Propeller for the left-hand side thruster of a small underwater vehicle. Positions are ahead of the shaft's rear shoulder.

- It turns anticlockwise, seen from astern, to drive ahead, and must work nearly as well astern.
- Shaft: 5.96 mm in diameter. A cross pin, 2 x 10 mm, sits 9.2 mm ahead of the shoulder and carries the torque. The propeller is slid on from astern, over the pin.
- A 9 mm washer is clamped on the shoulder. The propeller must stay free of that clamping force.
- A fixed cone, 15 mm at its tip, ends 34.2 mm ahead.
- Duct: 65 mm inside, parallel from 9.9 mm ahead to 3.1 mm behind the shoulder.
- Drive: 0.057 N m at 3,000 rpm, limited to 0.06 N m. About 8 N of thrust is wanted.
- Sea water with sand and weed. 60 a year.

Twisted blades on a long hub, sixty a year, call for printing. PA12 powder gives a tough blade that salt water doesn't attack; only the 6 mm bore is reamed.

There are three wide left-hand blades of 62 mm diameter, which leaves 1.5 mm to the duct. The pitch is 44 mm, so at 50 turns a second the screw advances 2.2 m/s without slip. The sections are symmetrical lenses with rounded 0.8 mm edges, alike ahead and astern. They thin from 2.4 mm at the root to 1.3 mm at the tip. A third of 8 N, 15 mm out from the hub, bends the root with about 7 MPa.

The hub is 14 mm in diameter and 33 long. It spans cone to washer with 1 mm free ahead and 0.2 mm behind, so the nut never squeezes it. A slot, 11.2 x 2.4 mm, runs from the front end to the pin. The pin ends up under the blades, so the torque has a short way to go.

The part in FreeCAD (millimetres):

```python
"""Port propeller. z runs astern from the hub's front end; the shaft's rear shoulder lies at z = 33.2."""

import math
import FreeCAD as App
import Part
from FreeCAD import Vector

CONE_BUSH_BORE = 6
DRIVE_PIN_D, DRIVE_PIN_L = 2, 10
PROP_D, PROP_PITCH, PROP_HUB_D, BLADES, BLADE_ZONE = 62, 44, 14, 3, 11
DRIVE_PIN_AT = 9  # from the free end of the hub: under the blades, where the shaft is hardly bent
BLADE_EDGE = 0.8
SIDE_HUB_L = 33
BLADE_ROWS = [(5, 3.6, 2.4), (11, 8.5, 2.2), (18, 15, 1.9), (23, 18.5, 1.6), (28, 15.5, 1.4), (32, 7, 1.3)]  # radius, half width, thickness


def barrel(d, z0, z1):
    return Part.makeCylinder(d / 2, abs(z1 - z0), Vector(0, 0, min(z0, z1)))


PIN_SLOT_PLAY = 0.4


def blade_section(chord, thick):
    """A lens with rounded edges, which works alike ahead and astern."""
    end = (chord - BLADE_EDGE) / 2
    edges = []
    for side in (-1, 1):
        start = Vector(0, -side * end, side * BLADE_EDGE / 2)
        corner = Vector(0, side * end, side * BLADE_EDGE / 2)
        edges.append(Part.Arc(start, Vector(0, 0, side * thick / 2), corner).toShape())
        edges.append(Part.Arc(corner, Vector(0, side * chord / 2, 0), Vector(0, side * end, -side * BLADE_EDGE / 2)).toShape())
    return Part.Wire(edges)


hub_l = SIDE_HUB_L
hand = -1

sections = []
for r, half, thick in BLADE_ROWS:
    rise = PROP_PITCH * math.atan2(half, r) / (2 * math.pi)
    section = blade_section(2 * math.hypot(half, rise), thick)
    section = section.rotated(Vector(0, 0, 0), Vector(1, 0, 0), hand * math.degrees(math.atan2(rise, half)))
    sections.append(section.translated(Vector(r, 0, 0)))
blade = Part.makeLoft(sections, True, False, False, 8)
blade = blade.common(barrel(PROP_D, -PROP_D / 2, PROP_D / 2))

propeller = barrel(PROP_HUB_D, 0, hub_l)
propeller = propeller.makeChamfer(0.5, [e for e in propeller.Edges if isinstance(e.Curve, Part.Circle)])
blades = []
for i in range(BLADES):
    turned = blade.rotated(Vector(0, 0, 0), Vector(0, 0, 1), 30 + i * 360 / BLADES)
    blades.append(turned.translated(Vector(0, 0, hub_l - BLADE_ZONE / 2)))
propeller = propeller.fuse(blades)
propeller = propeller.cut(barrel(CONE_BUSH_BORE, 0, hub_l))

# slot for the drive pin
slot_l = DRIVE_PIN_L + 3 * PIN_SLOT_PLAY
slot_r = (DRIVE_PIN_D + PIN_SLOT_PLAY) / 2
x = slot_l / 2 - slot_r
slot = Part.Wire([
    Part.LineSegment(Vector(-x, -slot_r, 0), Vector(x, -slot_r, 0)).toShape(),
    Part.Arc(Vector(x, -slot_r, 0), Vector(slot_l / 2, 0, 0), Vector(x, slot_r, 0)).toShape(),
    Part.LineSegment(Vector(x, slot_r, 0), Vector(-x, slot_r, 0)).toShape(),
    Part.Arc(Vector(-x, slot_r, 0), Vector(-slot_l / 2, 0, 0), Vector(-x, -slot_r, 0)).toShape(),
])
propeller = propeller.cut(Part.Face(slot).extrude(Vector(0, 0, hub_l - DRIVE_PIN_AT + DRIVE_PIN_D / 2)))

result = propeller
Part.show(result)
```
